Two of our knees need a lid over the front of the frame's open top, 1,000 lids a year. It carries the charging socket and hides the gap round the moving head.

Origin is the knee axis, Y back, Z up. The frame's rim is flat at z = 17, about 61 mm wide, with its front at y = -44. The head is 37 mm wide, its edge turns at 28 mm radius, and it folds back by 125 degrees; leave everything behind y = 6 open. The socket is 7 mm in diameter, stands at y = -34 and has a 9 mm flange that rests at z = 21. The thigh's adapter passes above, so stay below z = 24.

It carries no load beyond a plug being pushed in. Sun, rain and knocks are normal. It must come off for service.

Sunlight and knocks point to ASA, and 1,000 a year justify a simple mould. The lid is a horseshoe 4 mm thick, from the rim at z = 17 to the socket's flange at z = 21. Its flat underside is the parting face and also takes adhesive tape that peels for service.

The opening follows the head. At z = 17 the head's edge reaches y = -22.2, and the opening starts at -24. At the sides it leaves 2.8 mm. It widens upward and to the back, which also frees it from the mould.

Both arms end in a slope, from y = 3 near the rim to about -4 at the top, out of the way of the folding thigh. The outer edge rounds inward by 2.5 mm. A 7.2 mm hole takes the charging socket.

The model, in CadQuery:

```python
"""Top cover."""

import math
import cadquery as cq


def oval(x0, x1, y0, y1, n=2.2):
    """A closed outline. n: 2 an ellipse, 3 full."""
    x, half, mid, edges = (x0 + x1) / 2, (x1 - x0) / 2, (y0 + y1) / 2, []
    turns = [k * math.pi / 400 for k in range(401)]
    rise = [math.sin(t) ** (2 / n) if 0 < k < 400 else 0 for k, t in enumerate(turns)]
    for high in (y1 - mid, y0 - mid):
        fine = [
            cq.Vector(x + half * math.copysign(abs(math.cos(t)) ** (2 / n), math.cos(t)), mid + high * r, 0)
            for t, r in zip(turns, rise)
        ]
        run = [0]
        for a, b in zip(fine, fine[1:]):
            run.append(run[-1] + (b - a).Length)
        points = [fine[0]]
        for k in range(1, 12):
            s = run[-1] * k / 12
            i = sum(length <= s for length in run) - 1
            points.append(fine[i] + (fine[i + 1] - fine[i]) * ((s - run[i]) / (run[i + 1] - run[i])))
        points.append(fine[-1])
        ways = [cq.Vector(0, math.copysign(run[-1] / 12, way * high), 0) for way in (1, -1)]
        edges.append(cq.Edge.makeSpline(points, tangents=ways, parameters=list(range(13)), scale=False))
    return cq.Wire.assembleEdges(edges)


DECK_Z = 21
HEAD_X = 18.5
FRAME_TOP = 17
CHARGE_Y, CHARGE_D = -34, 7
HEAD_GAP_X, HEAD_GAP_Y = HEAD_X + 2.8, -24


def head_gap_outline(wider):
    """The head's opening at one height, with its front corners rounded."""
    x, y = HEAD_GAP_X + wider, HEAD_GAP_Y - wider
    corners = [(x, y), (x + 4.5, 60), (-x - 4.5, 60), (-x, y), (x, y)]
    return cq.Sketch().polygon(corners).vertices("<Y").fillet(2).reset()


def head_gap():
    """The cover's opening for the knee's head, which widens upward and to the back."""
    height = DECK_Z + 3 - (FRAME_TOP - 1)
    return (
        cq.Workplane("XY", origin=(0, 0, FRAME_TOP - 1))
        .placeSketch(head_gap_outline(0), head_gap_outline(0.2).moved(cq.Location(cq.Vector(0, 0, height))))
        .loft()
    )


sections = [
    oval(-44 + back, 37 - back, back - 30.5, 30.5 - back, 2.4).moved(
        cq.Location(cq.Vector(0, 0, FRAME_TOP + z), cq.Vector(0, 0, 1), 90)
    )
    for z, back in ((0, 0), (1.2, 0.1), (2.6, 0.8), (DECK_Z - FRAME_TOP, 2.5))
]

back_cut = (
    cq.Workplane("YZ")
    .polyline([(3, FRAME_TOP - 1), (3, FRAME_TOP + 1), (-6, DECK_Z + 1), (50, DECK_Z + 1), (50, FRAME_TOP - 1)])
    .close()
    .extrude(40, both=True)
)

charge_hole = cq.Workplane("XY", origin=(0, CHARGE_Y, DECK_Z)).circle((CHARGE_D + 0.2) / 2).extrude(-5)

cover = cq.Workplane(obj=cq.Solid.makeLoft(sections)).cut(head_gap()).cut(back_cut).cut(charge_hole)

result = cover
```
